Paper web, 55 mm wide, slides over this table all day to a peel blade. x runs from the main plate's left end, y forward from its face, depth down from the table's top.

- Main plate: M4 screws at x 260, 330, 400; 4 mm dowels at x 280, 365; all 6.35 deep. A side plate at y 94 takes dowels at the same x.
- Left end: x 213, where a lever stops. A tie rod passes 13.2 deep.
- Blade: 3 thick, from x 432; M3 at x 439, y 16 and 66.
- Web guide: M3 at x 372 and 412, y 14.7.
- Two coated plates: 1.52 thick, x 381 to 421, from y 20.2 forward, flush.
- Nose rail: inner face at y 82 from x 427.5; M4 at x 432, 7 deep.
- Spring: 9.6 across, at x 234, y 14, foot 7 deep, 130 N.

Liner returns beyond x 448. Sixty yearly.

Wear decides the material. Paper drawn over aluminium all day cuts a track, so I take stainless 304 and accept about 2.1 kg. Plate of 12.7 mm passes the tie rod with 0.5 mm to spare and gives the screws in its edges enough metal.

It runs from x 213 to 446, short of the returning liner. It is 94 mm wide between the two plates, narrowing to 82 at x 424 for the nose rail.

Everything the web crosses must be flush. The blade lies in a step 3 mm deep, and the coated plates in a recess of 1.52 mm that runs out at the front edge, so a cutter can run out there. The spring stands in a 10.1 mm hole, 7 mm deep, with 5.7 mm left beneath it.

Screws pull the rear edge to the main plate; the dowels, pressed 7 mm deep in both edges, fix height and place. The top has holes only for the blade, the web guide and the spring. The coated plates are glued in, and no other part of the machine is fastened there, so a further hole would be work for nothing. The edge holes are made in a jig.

The part in build123d (millimetres):

```python
"""Deck. The web's table, with its top at z = 0. x is the brief's; forward is -y here, so the brief's y 82 is y = -82, and depth is -z."""

from math import radians, tan
from build123d import *

PLATE = 12.7
SHEET = 1.52
GRIP = 0.02
PITCH = {2.5: 0.45, 3: 0.5, 4: 0.7, 5: 0.8, 6: 1.0, 10: 1.5, 12: 1.75}
DOWEL_D = 4
HUB_Y = -20.5
FEEDER_WIDTH, DECK_Z = 94, 88
YOKE_SPRING = (9.6, 1.6, 8, 29, 22)
DECK_START, DECK_SHOULDER, DECK_END, NOSE_WIDTH = 213, 424, 446, 82
DECK_SCREWS = (260, 330, 400)
DECK_DOWELS = (280, 365)
PALE_START = 381
PALE_END = 421
GUIDE_WIDTH = 11
GUIDE_SCREWS = (372, 412)
GUIDE_EDGE = HUB_Y + 0.3
PEEL_X = 462
BLADE_LENGTH = 30
BLADE_THICK = 3
BLADE_SCREW_X = 439
BLADE_SCREWS = (-16, -66)
NOSE_SCREW_Z = 81
RAIL_SCREWS = (432, 486, 540)
YOKE_SPRING_AT = (234, -14)
YOKE_SPRING_SEAT = 7


def over(places, z=0):
    return [Pos(*place, z) for place in places]


def facing(way, *points):
    return [Plane(origin=point, z_dir=way).location for point in points]


NORTH = (0, 1, 0)
SOUTH = (0, -1, 0)
DOWN = (0, 0, -1)


def outline(corners, plane=Plane.XY):
    """A polygon of corners (x, y) or (x, y, radius)."""
    with BuildSketch(plane) as sketch:
        Polygon(*[corner[:2] for corner in corners], align=None)
        for x, y, *radius in corners:
            if radius:
                fillet(sketch.vertices().sort_by_distance((x, y, 0))[0], radius[0])
    return sketch.sketch


def section(*corners):
    """Half the section of a round piece, from corners (diameter, z)."""
    return Face(Wire.make_polygon([(d / 2, 0, z) for d, z in corners]))


def sink(places, *corners):
    """A round hole at each place, from corners (diameter, depth)."""
    closed = [(0, 0), *corners] + [(0, corners[-1][1])] * bool(corners[-1][0])
    with Locations(*places):
        add(Solid.revolve(section(*[(d, -depth) for d, depth in closed]), 360, Axis.Z), mode=Mode.SUBTRACT)


def point(d):
    return d / 2 / tan(radians(70))


def drill(places, d, depth, blind=False):
    sink(places, (d, 0), (d, depth), *[(0, depth + point(d))] * blind)


def core_hole(size):
    return round(size - PITCH[size] + 0.001, 1)


def tap(places, size, depth):
    """A blind thread, and the core hole that runs on below it."""
    core, floor = core_hole(size), depth + 2 * PITCH[size]
    sink(places, (size, 0), (size, depth), (core, depth), (core, floor), (0, floor + point(core)))


def block(xs, ys, zs, mode=Mode.ADD):
    with Locations((min(xs), min(ys), min(zs))):
        Box(abs(xs[1] - xs[0]), abs(ys[1] - ys[0]), abs(zs[1] - zs[0]), align=(Align.MIN,) * 3, mode=mode)


BLADE_HOLES = [(BLADE_SCREW_X, y) for y in BLADE_SCREWS]
GUIDE_HOLES = [(x, GUIDE_EDGE + GUIDE_WIDTH / 2) for x in GUIDE_SCREWS]

across = (-FEEDER_WIDTH, 0)
with BuildPart() as deck:
    extrude(outline([(DECK_START, -FEEDER_WIDTH), (DECK_SHOULDER, -FEEDER_WIDTH), (DECK_SHOULDER, -NOSE_WIDTH, 3.5), (DECK_END, -NOSE_WIDTH), (DECK_END, 0),
                     (DECK_START, 0)]), PLATE, dir=DOWN)
    with BuildSketch():
        with Locations(((PALE_START + PALE_END) / 2, GUIDE_EDGE - FEEDER_WIDTH / 2)):
            RectangleRounded(PALE_END - PALE_START + 0.4, FEEDER_WIDTH, 3.5)
    extrude(amount=-SHEET, mode=Mode.SUBTRACT)
    block((PEEL_X - BLADE_LENGTH, DECK_END), across, (-BLADE_THICK, 0), Mode.SUBTRACT)
    drill(over([YOKE_SPRING_AT]), YOKE_SPRING[0] + 0.5, YOKE_SPRING_SEAT)
    drill(over(BLADE_HOLES + GUIDE_HOLES), 3, PLATE)
    tap(facing(NORTH, *[(x, 0, -PLATE / 2) for x in DECK_SCREWS]), 4, 9)
    drill(facing(NORTH, *[(x, 0, -PLATE / 2) for x in DECK_DOWELS]) + facing(SOUTH, *[(x, -FEEDER_WIDTH, -PLATE / 2) for x in DECK_DOWELS]), DOWEL_D - GRIP, 8, blind=True)
    tap(facing(SOUTH, (RAIL_SCREWS[0], -NOSE_WIDTH, NOSE_SCREW_Z - DECK_Z)), 4, 9.5)

result = deck.part
```
